- This fitting joins the melting wires of a 40 A fuse link to its flexible tail. When the wires melt, a spring pulls the tail and the fitting must slide right out of a paper tube, to open the gap.
- Datum: the paper tube's lower, open end; distances run up into it. Its bore is 6.6 mm.
- From above: a silver element and a nichrome strain wire, each 1 mm thick, with axes 2.4 apart. Their free length ends at 26.
- From below: a bare tinned copper strand of 10 mm², up to 4.5 mm thick.
- The spring draws 29 mm of tail. Until then the tail is taut with about 40 N.
- Gas from the arc blows past it; it is thrown away with the blown link.
- Quantity: 3,000 a year, one in each fuse.

The sleeve has to leave the paper tube without catching, so it is a plain cylinder 6 mm across, with 0.3 a side in the 6.6 bore. It is 28 long: 26 inside the paper and 2 outside. The 29 mm stroke therefore clears the tube by 3.

It is turned from copper bar, drilled from both ends and tinned. Copper conducts well and closes on wire and strand when crimped, so the joints need no solder that a hot link could soften.

The tail's hole is 4.5 across and 15 deep. The wall round it is only 0.75, but that ring still has 12.4 mm² of copper, more than the 10 mm² tail. At the other end each wire has its own 1.1 mm hole, 8 deep, with 1.3 of copper between the two and 1.25 outside. Holes of 1 mm would have no play on the 1 mm wires, and soft silver may bend before it is 8 mm in. The strand can be twisted tighter to enter its hole; the solid wires can't. Crimping takes up the 0.1 of play. Between the wire holes and the tail's hole, 5 mm stays solid and carries the current across.

The part in OpenSCAD (millimetres):

```openscad
// Link sleeve. z = 0 is its upper end, where the wires enter, 26 up the paper tube; z runs down toward the tail.

$fn = 96;

CRIMP_L = 8;
ELEMENT_D = 1;
STRAIN_D = 1;
WIRE_PLAY = 0.1;  // lets the soft silver in; crimping takes it up
WIRE_Y = 1.2;
SLEEVE_D = 6;
SLEEVE_L = 28;
TAIL_D = 4.5;
TAIL_DEEP = 15;
WIRES = [[WIRE_Y, ELEMENT_D], [-WIRE_Y, STRAIN_D]];
eps = 0.01;

module sleeve() {
    difference() {
        cylinder(d = SLEEVE_D, h = SLEEVE_L);
        translate([0, 0, SLEEVE_L - TAIL_DEEP])
            cylinder(d = TAIL_D, h = TAIL_DEEP + eps);
        for (wire = WIRES)
            translate([0, wire[0], -eps])
                cylinder(d = wire[1] + WIRE_PLAY, h = CRIMP_L + eps);
    }
}

sleeve();
```
